This is the flexible part of an 80 mm vacuum suction cup: it seals on flat workpieces and carries them. Heights run up the bore from the free sealing edge, z = 0.

- Surrounds a steel plate, 43 mm across, bore 15.3 mm, z 11 to 12.5, with six 4 mm holes on a 30 mm circle, the first on the x axis.
- Surrounds a steel boss: 17 mm across from z 9 to 11, 15.4 mm to z 13.5, 15 mm to z 18.
- A 20 mm washer clamps on the boss at z 18 and must not touch this part. The boss's 11 mm air mouth at z 9 stays open.
- Rim 80 mm; holds 260 N at −0.6 bar.
- Gives 6 mm, then stops the workpiece; follows 4 degrees of tilt.
- Keeps 0.8 mm steel sheet flat, with air still drawn from the whole sealed area.
- Oil, 150 °C, no silicone.
- 20,000 a year.

Oil, heat and the ban on silicone lead to fluororubber, pressed and vulcanised round the primed insert.

The holding force needs a 74.3 mm sealing circle. The land sits at 76.9 mm and gives 279 N if the air channels stay open. The mould parts at the rim's outer edge, 1.3 mm higher, so flash stays off the land.

The skirt thins from about 3.1 to 2.2 mm, which lets the rim follow the part. Eight pads at z 6 end the stroke and hold the sheet flat. Their gaps line up as channels to a 13.5 mm opening, which leaves a ring of bare steel round the air mouth for the mould to close on.

The hub is 50 mm across, so 3.5 mm of rubber covers the plate's edge, and rubber through the six holes locks it. The hub's top is at z 17.7, 0.3 mm below the washer, so the clamp bears on steel only.

The model, in CadQuery:

```python
"""Cup body."""

from math import cos, hypot, radians, sin, tan
import cadquery as cq

LIP_D = 80  # over the rim
SHOULDER_Z = 25  # top of the hexagon of the nipple, which screws into the boss and clamps the washer
STROKE = 6  # until the workpiece lies on the pads
WASHER_T = 2
WASHER_BORE = 13
HEX_H = 5
SHOULDER_R = 0.2  # at the root of every turned shoulder
NIPPLE_Z = SHOULDER_Z - HEX_H
SEAT_Z = NIPPLE_Z - WASHER_T  # the washer bears on the boss here
BOSS_D, BOSS_H, BOSS_CHAMFER = 15, 9, 0.3  # up to the washer's seat
COLLAR_D = WASHER_BORE - 2 * SHOULDER_R  # centres the washer
COLLAR_H, COLLAR_CHAMFER = WASHER_T - 0.4, 0.2  # clear of the hexagon
FLANGE_D, FLANGE_T = 17, 2  # under the plate, so that the pull doesn't hang on the knurl
PLATE_D, PLATE_T = 43, 1.5
PLATE_BORE = BOSS_D + 0.3  # slips over the shank; its rounded side goes first, and clears the radius at the flange
KNURL_D, KNURL_L = PLATE_BORE + 0.08, 2.5  # its straight teeth bite into the plate and carry the nipple's 5 N m
KEY_HOLES, KEY_HOLE_D, KEY_CIRCLE_D = 6, 4, 30  # rubber flows through them and locks the plate
BOSS_L = BOSS_H + COLLAR_H
BOSS_Z = SEAT_Z - BOSS_H
PLATE_Z = BOSS_Z + FLANGE_T
HUB_D, HUB_EDGE_R, HUB_ROOT_R = 50, 3.5, 3
SEAM_Z, SEAM_STEP = 14, 0.1  # the mould's cap leaves a fine seam round the hub
HUB_Z = SEAT_Z - BOSS_CHAMFER  # the boss stands proud, so that the nipple clamps on steel
SKIRT_ANGLE = 33
LIP_OUTER, LIP_INNER = 2.5, 1.7  # the lip turns down at 45 degrees: the widths of its two faces
LIP_END = 1.3  # its square end, from the rim in and down to the sealing land
SEAL_LAND = 0.25
PADS, PAD_H = 4, 1  # in each ring
PAD_EDGE_R, PAD_ROOT_R = 0.3, 0.3
INNER_PAD_D, INNER_PAD_W, INNER_PAD_ARC = 29.5, 4, 54  # on the centre line, between the centres of the round ends
OUTER_PAD_BORE, OUTER_PAD_D = 48.5, 57.5  # their faces run into the skirt
SKIRT_BLEND_R = 1.5  # between those faces and the skirt
NOTCH_W, NOTCH_R = 4.3, 1.5
OPENING_D, OPENING_EDGE_R = 13.5, 0.3
FLOOR_Z = STROKE + PAD_H
SEAL_R = LIP_D / 2 - LIP_END - SEAL_LAND  # 0.6 bar on this circle holds 279 N
INNER_KNEE = cq.Vector(SEAL_R - LIP_INNER, LIP_INNER)  # where the inner cone of the skirt meets the lip


def edges_at(part, z, within):
    """The level edges at that height, out to that radius."""

    def wanted(edge):
        middle = edge.positionAt(0.5)
        return abs(middle.z - z) < 0.01 and hypot(middle.x, middle.y) < within

    return part.edges().filter(wanted)


def rim(radius, z):
    """Picks the full circle of that radius at that height."""
    return lambda edge: edge.geomType() == "CIRCLE" and abs(edge.radius() - radius) < 0.01 and abs(edge.Center().z - z) < 0.01


def polar(radius, angle):
    return radius * cos(radians(angle)), radius * sin(radians(angle))


def support_pads():
    """Two rings of pads that end the stroke. Their gaps line up as air channels from the skirt to the bore.

    The cone of the skirt runs into each notch. As it flattens, its root turns up and stands 0.6 off the workpiece
    (0.2 to 0.3 at full vacuum), so that the notches open into a gap all round.
    """
    pad_edge = (OUTER_PAD_D / 2, STROKE)
    height = FLOOR_Z + PAD_H
    # Outer ring: a notched ledge at the root of the skirt
    pads = (
        cq.Workplane("XY")
        .circle(OUTER_PAD_D / 2 + PAD_H)
        .circle(OUTER_PAD_BORE / 2)
        .extrude(height)
    )
    notches = (
        cq.Workplane("XY")
        .polarArray(OUTER_PAD_D / 2, 0, 360, PADS)
        .rect(OUTER_PAD_D / 2, NOTCH_W)
        .extrude(height)
    )
    pads = (
        pads.cut(notches)
        .edges("|Z")
        .filter(lambda edge: hypot(edge.Center().x, edge.Center().y) < OUTER_PAD_D / 2)
        .fillet(NOTCH_R)
    )
    # Inner ring: arcs with round ends
    middle = 180 / PADS
    start, end = middle - INNER_PAD_ARC / 2, middle + INNER_PAD_ARC / 2
    inner_r, outer_r = (INNER_PAD_D - INNER_PAD_W) / 2, (INNER_PAD_D + INNER_PAD_W) / 2
    inner_pad = (
        cq.Workplane("XY")
        .moveTo(*polar(outer_r, start))
        .threePointArc(polar(outer_r, middle), polar(outer_r, end))
        .tangentArcPoint(polar(inner_r, end), relative=False)
        .threePointArc(polar(inner_r, middle), polar(inner_r, start))
        .tangentArcPoint(polar(outer_r, start), relative=False)
        .close()
        .extrude(height)
    )
    for i in range(PADS):
        pads = pads.union(inner_pad.rotate((0, 0, 0), (0, 0, 1), i * 360 / PADS))
    # Their faces, blended into the skirt
    below = (
        cq.Workplane("XZ")
        .polyline([(0, 0), (INNER_KNEE.x, 0), (INNER_KNEE.x, INNER_KNEE.y), pad_edge, (0, STROKE)])
        .close()
        .revolve(360, (0, 0, 0), (0, 1, 0))
        .edges()
        .filter(rim(*pad_edge))
        .fillet(SKIRT_BLEND_R)
    )
    pads = pads.cut(below)
    return edges_at(pads, STROKE, OUTER_PAD_BORE / 2 + NOTCH_R).fillet(PAD_EDGE_R)


def cup_skin():
    """The outer shape of the rubber, with the room of the insert still filled."""
    outer_knee = cq.Vector(LIP_D / 2 - LIP_OUTER, LIP_END + LIP_OUTER)
    hub_root = (HUB_D / 2, outer_knee.y + (outer_knee.x - HUB_D / 2) * tan(radians(SKIRT_ANGLE)))
    inner_slope = (STROKE - INNER_KNEE.y) / (INNER_KNEE.x - OUTER_PAD_D / 2)
    floor_edge = (OUTER_PAD_D / 2 - PAD_H / inner_slope, FLOOR_Z)
    cap_r = HUB_D / 2 - SEAM_STEP
    hub_edge, opening_edge = (cap_r, HUB_Z), (OPENING_D / 2, FLOOR_Z)
    # Floor, skirt, lip and hub
    skin = (
        cq.Workplane("XZ")
        .polyline([
            (0, BOSS_Z), (OPENING_D / 2, BOSS_Z), opening_edge, floor_edge, (INNER_KNEE.x, INNER_KNEE.y),
            (SEAL_R, 0), (SEAL_R + SEAL_LAND, 0), (LIP_D / 2, LIP_END), (outer_knee.x, outer_knee.y),
            hub_root, (HUB_D / 2, SEAM_Z), (cap_r, SEAM_Z), hub_edge, (0, HUB_Z),
        ])
        .close()
        .revolve(360, (0, 0, 0), (0, 1, 0))
    )
    for corner, radius in ((hub_edge, HUB_EDGE_R), (hub_root, HUB_ROOT_R), (opening_edge, OPENING_EDGE_R)):
        skin = skin.edges().filter(rim(*corner)).fillet(radius)
    # Pads, blended into the floor
    skin = skin.union(support_pads())
    return (
        edges_at(skin, FLOOR_Z, OUTER_PAD_BORE / 2 + NOTCH_R)
        .filter(lambda edge: not edge.IsClosed())
        .fillet(PAD_ROOT_R)
    )


def insert_room():
    """What the insert keeps free of rubber, where it lies in the cup."""
    return boss_blank().translate((0, 0, BOSS_Z)).union(make_insert_plate().translate((0, 0, PLATE_Z)))


def make_insert_plate():
    # Buried in the hub, which it keeps flat under load
    return (
        cq.Workplane("XY")
        .circle(PLATE_D / 2)
        .circle(PLATE_BORE / 2)
        .polarArray(KEY_CIRCLE_D / 2, 0, 360, KEY_HOLES)
        .circle(KEY_HOLE_D / 2)
        .extrude(PLATE_T)
    )


def boss_blank():
    """The outside of the boss. z = 0 is the face of the flange, which lies bare in the opening of the floor."""
    blank = cq.Workplane("XY").circle(FLANGE_D / 2).extrude(FLANGE_T)
    # Knurled seat, shank and collar, each with a lead-in
    for diameter, height, lead in ((KNURL_D, FLANGE_T + KNURL_L, (KNURL_D - BOSS_D) / 2), (BOSS_D, BOSS_H, BOSS_CHAMFER),
                                   (COLLAR_D, BOSS_L, COLLAR_CHAMFER)):
        blank = blank.union(cq.Workplane("XY").circle(diameter / 2).extrude(height).edges(">Z").chamfer(lead))
    return blank


result = cup_skin().cut(insert_room())
```
